Under each motor of a spraying drone hangs a nozzle on a thin tube. Design the piece that joins this tube to the motor's clamp; the product holds four, so 1,200 a year.

Datum: tube axis on the clamp's underside, z up.

1. Clamp: a flat face 33 mm wide (y) and from x = -29 to 31, with M3 threads at (±18.5, ±12).
2. The face is split along y = 0. Its two jaws close on the arm as the clamp is tightened, and one may shift up to 1 mm against the other. The mount must not hold them apart.
3. Tube: 14 mm outside, to be held rigidly, with its top at z = -39. A hose enters it through a slot that begins 35 mm below that top and must stay open.
4. Load: tube, hose and nozzle, about 60 g, or 1.2 N in a hard climb, plus knocks in handling.
5. Pesticide spray and sun.

The load is tiny, but the nozzle hangs well below the face, so knocks matter more than weight. I mould the mount in glass-filled nylon, with walls of about 2.5 to 3 mm throughout.

The flange is 48 x 37 x 3 mm. On one jaw's side the screw holes are round; on the other they are slots that allow 1 mm each way. The clamp can therefore close after the mount is on.

Below the flange a hollow boss, 35 mm across, reaches down to z = -19 and spreads a knock into the screws. Six small ribs run down it. It then narrows to a sleeve of about 20 mm.

Boss and sleeve form a cup under the clamp's split, closed at z = -36.5. Without a drain, up to 15 ml of spray could gather there and spill on whoever takes the mount off. A 3 mm hole through the sleeve's side, centred at z = -34.8, lets it out just above the floor. It is drilled after moulding, which spares the mould a slide.

A knock could start a crack in a sharp corner, so the outer corner where the sleeve meets the boss has a radius of 1 mm. Where the boss meets the flange it is 0.8 mm, since the flange stands only 1 mm beyond the boss at its sides. The ribs' feet stay square, but they lie about 10 mm from the nearest screw, and a knock pulls hardest at the screws.

The tube's socket starts at a floor at z = -39 and ends at z = -64. That gives 25 mm of bond and stays 10 mm clear of the hose's slot. The socket widens from 14.06 to 14.54 mm toward its mouth, which lets the core out and leaves room for adhesive.

CAD program (CadQuery, mm):

```python
"""Stem mount. z = 0 on the clamp's foot."""

import cadquery as cq

CLEAR = {3: 3.4, 4: 4.5, 5: 5.5}  # clearance holes
FOOT_W = 33
STEM_D = 14
STEM_SCREWS = [(x, y) for x in (-18.5, 18.5) for y in (-12, 12)]
MOUNT_T, MOUNT_BOSS_D, MOUNT_BOSS_H, MOUNT_SLEEVE_D, MOUNT_H, MOUNT_FLOOR = 3, 35, 19, 20, 64, 39
MOUNT_RIBS, MOUNT_RIB_W, MOUNT_RIB_H = 6, 2, 0.9
MOUNT_SLOT = 1  # the screws of one jaw can move so far each way as the clamp closes
MOUNT_FOOT_R, MOUNT_NECK_R = 0.8, 1  # where the boss meets the flange, and the sleeve the boss
MOUNT_DRAIN_D, MOUNT_DRAIN_Z = 3, -34.8  # just above the floor of the cup; drilled after moulding


def about_z(profile):
    """A round piece, from the (radius, z) points of its half section."""
    return cq.Workplane("XZ").polyline(profile).close().revolve()


boss, sleeve, r = MOUNT_BOSS_D / 2, MOUNT_SLEEVE_D / 2, STEM_D / 2
mount = (
    cq.Workplane("XY")
    .rect(48, FOOT_W + 4)
    .extrude(-MOUNT_T)
    .edges("|Z")
    .fillet(5)
    .pushPoints(STEM_SCREWS[::2])
    .circle(CLEAR[3] / 2)
    .cutThruAll()
    .pushPoints(STEM_SCREWS[1::2])
    .slot2D(2 * MOUNT_SLOT + CLEAR[3], CLEAR[3], 90)
    .cutThruAll()
)
mount = mount.union(about_z([(0, -MOUNT_T), (boss, -MOUNT_T), (boss - 0.5, 1 - MOUNT_BOSS_H), (boss - 1.5, -MOUNT_BOSS_H), (sleeve + 0.5, -MOUNT_BOSS_H), (sleeve - 0.4, -MOUNT_H), (0, -MOUNT_H)]))
for root, radius in ((boss, MOUNT_FOOT_R), (sleeve + 0.5, MOUNT_NECK_R)):  # a knock could crack a sharp corner
    mount = mount.edges("%CIRCLE").filter(lambda e: abs(e.radius() - root) < 0.01).fillet(radius)

ribs = (
    cq.Workplane("XY", origin=(0, 0, -MOUNT_T / 2))  # they start inside the flange
    .polarArray(boss + MOUNT_RIB_H - 1.5, 0, 360, MOUNT_RIBS)
    .rect(3, MOUNT_RIB_W)
    .extrude(MOUNT_T / 2 + 2 - MOUNT_BOSS_H, taper=1)
)
cup = about_z([(0, 0), (boss - 2.5, 0), (boss - 3, 2.5 - MOUNT_BOSS_H), (sleeve - 2, 2.5 - MOUNT_BOSS_H), (sleeve - 2.5, 2.5 - MOUNT_FLOOR), (0, 2.5 - MOUNT_FLOOR)])
socket = about_z([(0, -MOUNT_FLOOR), (r + 0.03, -MOUNT_FLOOR), (r + 0.27, -MOUNT_H), (0, -MOUNT_H)])
drain = (
    cq.Workplane("XZ", origin=(0, 0, MOUNT_DRAIN_Z))
    .circle(MOUNT_DRAIN_D / 2)
    .extrude(-2 * sleeve)  # toward +y
)

result = mount.union(ribs).cut(cup).cut(socket).cut(drain)
```
